In the hub of a small quadcopter, uprights hold a floor plate and the arms' roots apart. Each stands on the floor plate, which is 2 mm thick and has a 4.2 mm hole for an M4 × 8 screw from below. Its upper end bears against a 2 mm nylon lug whose underside lies 54 mm above the plate's top. The lug has a 4.2 mm hole and, below it, a round socket 8.2 mm across and 3 mm deep. An M4 clamping screw comes down through the lug, reaches 7 mm below its underside and is tightened to 1 N m. We need 4,000 a year for outdoor use.

The clamping screw sets the shape. At 1 N m an M4 thread pulls with about 1 / (0.2 × 0.004) = 1,250 N, and the post's upper face presses that into nylon. A plain 6 mm end, less its chamfer and the hole, has only 9 mm² and would press with nearly 140 MPa. I give the top a head 8 mm across and 2.5 mm high, which fits the socket and brings this down to 43 MPa.

Below the head 6 mm is enough. Round the M4 thread 1 mm of wall remains, or 15.7 mm², so the pull makes 80 MPa, well within 6061-T6. Both ends are tapped 9 mm deep over a 12 mm drilling, so neither screw bottoms. The post is turned from bar in two chuckings, 54 mm long, with 0.3 mm chamfers on its end faces.

The model, in FreeCAD:

```python
"""Post."""

import math
import FreeCAD as App
import Part
from FreeCAD import Vector

DECK_Z = 104  # top of the arms
FLOOR_Z = 48  # top of the cage floor
CAGE_H = DECK_Z - FLOOR_Z
POST_D = 6
POST_THREAD, POST_DRILL = 9, 12
POST_HEAD_D, POST_HEAD_H = 8, 2.5  # spreads the clamping screw's pull over the arm's lug
DECK_T = 2
LEAD_IN = 0.3


def drill_point(d, angle=118):
    return d / 2 / math.tan(math.radians(angle / 2))


def turned(points):
    """A solid of revolution about z from its half section (radius, z)."""
    outline = Part.makePolygon([Vector(r, 0, z) for r, z in (*points, points[0])])
    return Part.Face(outline).revolve(Vector(0, 0, 0), Vector(0, 0, 1), 360)


POST_L = CAGE_H - DECK_T

core = 3.3 / 2  # M4 tapping drill
bore = turned(((0, 0), (2 + 0.1, 0), (2, 0.1), (2, POST_THREAD), (core, POST_THREAD), (core, POST_DRILL), (0, POST_DRILL + drill_point(2 * core))))
post = turned((
    (0, 0),
    (POST_D / 2 - LEAD_IN, 0),
    (POST_D / 2, LEAD_IN),
    (POST_D / 2, POST_L - POST_HEAD_H),
    (POST_HEAD_D / 2, POST_L - POST_HEAD_H),
    (POST_HEAD_D / 2, POST_L - LEAD_IN),
    (POST_HEAD_D / 2 - LEAD_IN, POST_L),
    (0, POST_L),
))
post = post.cut([bore, bore.mirror(Vector(0, 0, POST_L / 2), Vector(0, 0, 1))])

result = post
Part.show(result)
```
